- What it does: joins the inner and outer posts of a battery cage on a field robot. The lower rungs also carry the battery drawer's slides.
- Datum: the inner post's face. The outer post's face is 250 mm away; both posts are 30 mm square.
- Each post offers one M8 screw on the rung's axis.
- Slide, on the side toward the battery: M5 screws at 53, 143 and 233 mm, on the rung's mid-height.
- Cover, on the opposite side: one M6 hand screw, at 208 mm on lower rungs and 130 mm on upper ones.
- Worst load: drawer fully out, 110 N on each lower rung, acting 152 mm beyond the outer post's face.
- Rain, dust and vibration.
- 40 a year; one part should serve every position.

One part for upper and lower rungs means that no hole may belong to a single position. A slotted 30 × 30 profile in 6063-T6 does that: nuts dropped into its grooves take the slide on one side and the cover's hand screw on the other, wherever they are needed.

The rung is sawn to 250 mm, with square ends that set the distance between the posts. Both ends are tapped M8, 26 mm deep, in the core, so one screw through each post holds it and no bracket intrudes on the drawer's room.

The open drawer loads the outer post with 110 × 402 / 250 = 177 N and lifts at the inner one with 67 N. Bending stays at a few newton metres, so strength does not set the section.

The weak point is rotation. A single central screw resists it by friction alone, so the screws need a locking patch and a proper tightening torque.

The model, in FreeCAD:

```python
"""Cage rung."""

"""Slot-8 profile along z. taps: "s" and "e" for M8 in the core at its start and end."""

import FreeCAD as App
import Part
from FreeCAD import Vector

POST, SLOT, CORE_D, TAP_DEPTH = 30, 8.2, 6.8, 26
GROOVE = (2.1, 16.5, 9)  # lip, width and depth of the groove
INNER_X = 165
POST_X = 445

size = POST
start = 0
end = POST_X - INNER_X - POST
taps = "se"

lip, width, depth = GROOVE
half, web = size / 2, size / 20
length = end - start

bar = Part.makeBox(size, size, length, Vector(-half, -half, start))
bar = bar.makeFillet(size / 15, [e for e in bar.Edges if e.BoundBox.ZLength > length / 2])

side = [(half, SLOT / 2), (half - lip, SLOT / 2), (half - lip, width / 2), (width / 2 + web, width / 2), (half - depth, half - depth - web)]
corners = [Vector(u, v, start) for u, v in side + [(u, -v) for u, v in side[::-1]]]
groove = Part.Face(Part.makePolygon(corners + corners[:1])).extrude(Vector(0, 0, length))

cutters = [groove.rotated(Vector(0, 0, 0), Vector(0, 0, 1), angle) for angle in (0, 90, 180, 270)]
cutters.append(Part.makeCylinder(CORE_D / 2, length, Vector(0, 0, start)))
for key, z, way in (("s", start, 1), ("e", end, -1)):
    if key in taps:
        cutters.append(Part.makeCylinder(8 / 2, TAP_DEPTH, Vector(0, 0, z), Vector(0, 0, way)))
for cutter in cutters:
    bar = bar.cut(cutter)

result = bar.removeSplitter()
Part.show(result)
```
